This moving part of an SF6 interrupter carries 3150 A between two fixed contacts and also acts as the piston that blows out the arc. It slides 60 mm at about 2 m/s in a cylinder of 80.6 mm bore, whose contact band and guide ring suit an outside diameter of 80. When closed, it bridges the band, 18 mm tall, and a ring of spring fingers above; from the band's lower edge to the top of the fingers' beads is 98 mm. The fingers stand at 79.2 mm when free and must ride on at every closing. A stem with a Ø24 shoulder and an M20 end comes from below and is clamped by a nut. Inside, a loose valve ring of 30.3 × 52 mm lets gas up from the cylinder and shuts against backflow. A nozzle with an M70 × 1.5 thread closes the top. Make 1800 a year.

A cup serves both tasks: its wall carries the current and its floor is the piston. I take ETP copper, silvered for the sliding joints. Turned from solid bar, over 60% of the copper would end as chips, so at 1800 a year it is forged hollow and then turned.

It is 110 mm tall, which spans the 98 mm from band to fingers with 4 mm to spare below and 8 above. The wall is 7 mm thick. At the nozzle's thread 5 mm remain, or 1178 mm², and there it carries 3150 / 1178 = 2.7 A/mm². The nozzle screws in 20 mm deep, down to a 2 mm step that seats it. No tool cuts a full thread right down to a step, so without a run-out the nozzle would jam on the last turn or two and not seat. A groove 3 mm wide and 70.5 mm in diameter therefore lies at the thread's foot, below 17 mm of thread. It leaves 4.75 mm of wall, or 1123 mm², which carries 2.8 A/mm².

The rim has a 4 mm radius. It spreads the fingers gently and keeps the electric field low across the open gap.

The 12 mm floor has a plain 20.1 mm hole for the stem and six 7 mm ports on a 41 mm circle. The valve ring covers them with almost 2 mm of seat on either side.

The part in build123d (millimetres):

```python
"""Moving contact."""

from math import cos, radians, sin
from build123d import *

O = Vector(0, 0)


def polar(radius, angle, about=O):
    return about + Vector(radius * cos(radians(angle)), radius * sin(radians(angle)))


def circle_of(count, diameter, start=0, about=O):
    return [polar(diameter / 2, start + 360 * k / count, about) for k in range(count)]


FLOAT = 0.2
LEAD_IN = 1
STEM_THREAD = 20
CUP_D, CUP_BORE, CUP_H, CUP_FLOOR = 80, 66, 110, 12
VALVE_PORT_D = 7
VALVE_CIRCLE = 41
VALVE_PORTS = circle_of(6, VALVE_CIRCLE)
NOZZLE_AT = 90
NOZZLE_D = 70
NOZZLE_RELIEF = 70.5, 3  # diameter and width of the groove in which the nozzle's thread runs out
CONTACT_R = 4
DOWN = (Align.CENTER, Align.CENTER, Align.MAX)


def outline(points, mode=Mode.ADD):
    """A polygon through the points, either way round."""
    points = [Vector(*p) for p in points]
    area = sum(a.X * b.Y - a.Y * b.X for a, b in zip(points, points[1:] + points[:1]))
    Polygon(*(points if area > 0 else points[::-1]), align=None, mode=mode)


def half_section(points):
    """A closed (radius, z) outline to revolve."""
    with BuildSketch(Plane.XZ) as section:
        outline(points)
    return section.sketch


def stepped(start, steps, bore=0, edge=0.5):
    """Half section of a shaft from z = start through steps of (diameter, up to z), with chamfered ends and a lead-in to each press seat."""
    points, z = [], start
    for k, (diameter, end) in enumerate(steps):
        before, behind = [LEAD_IN * (0 <= j < len(steps) and 0 < diameter - steps[j][0] < FLOAT) for j in (k - 1, k + 1)]
        points += [(diameter / 2, z + before), (diameter / 2, end - behind)]
        z = end
    (r0, z0), (r1, z1) = points[0], points[-1]
    if edge:
        points = [(r0 - edge, z0), (r0, z0 + edge), *points[1:-1], (r1, z1 - edge), (r1 - edge, z1)]
    return half_section([(bore / 2, z0), *points, (bore / 2, z1)])


def drill(plane, places, diameter, depth=None, point=False):
    """Holes into a plane against its normal: through both ways, or to a depth, flat or with the drill's point."""
    with Locations(*[plane.location * Pos(Vector(*p)) for p in places]):
        if depth is None:
            Cylinder(diameter / 2, 2000, mode=Mode.SUBTRACT)
        else:
            Cylinder(diameter / 2, depth, align=DOWN, mode=Mode.SUBTRACT)
            if point:
                with Locations((0, 0, -depth)):
                    Cone(0, diameter / 2, 0.3 * diameter, align=DOWN, mode=Mode.SUBTRACT)


def top(z):
    return Plane.XY.offset(z)


with BuildPart() as piece:
    revolve(stepped(0, [(CUP_D, CUP_H)], STEM_THREAD + 0.1, 0), Axis.Z)
    fillet(piece.edges().group_by(Axis.Z)[-1].sort_by(SortBy.RADIUS)[-1], CONTACT_R)
    chamfer(piece.edges().group_by(Axis.Z)[0].sort_by(SortBy.RADIUS)[-1], 1.5)
    drill(top(CUP_H), [O], CUP_BORE, CUP_H - CUP_FLOOR)
    drill(top(CUP_H), [O], NOZZLE_D, CUP_H - NOZZLE_AT)
    drill(top(NOZZLE_AT + NOZZLE_RELIEF[1]), [O], *NOZZLE_RELIEF)
    drill(Plane.XY, VALVE_PORTS, VALVE_PORT_D)

result = piece.part
```
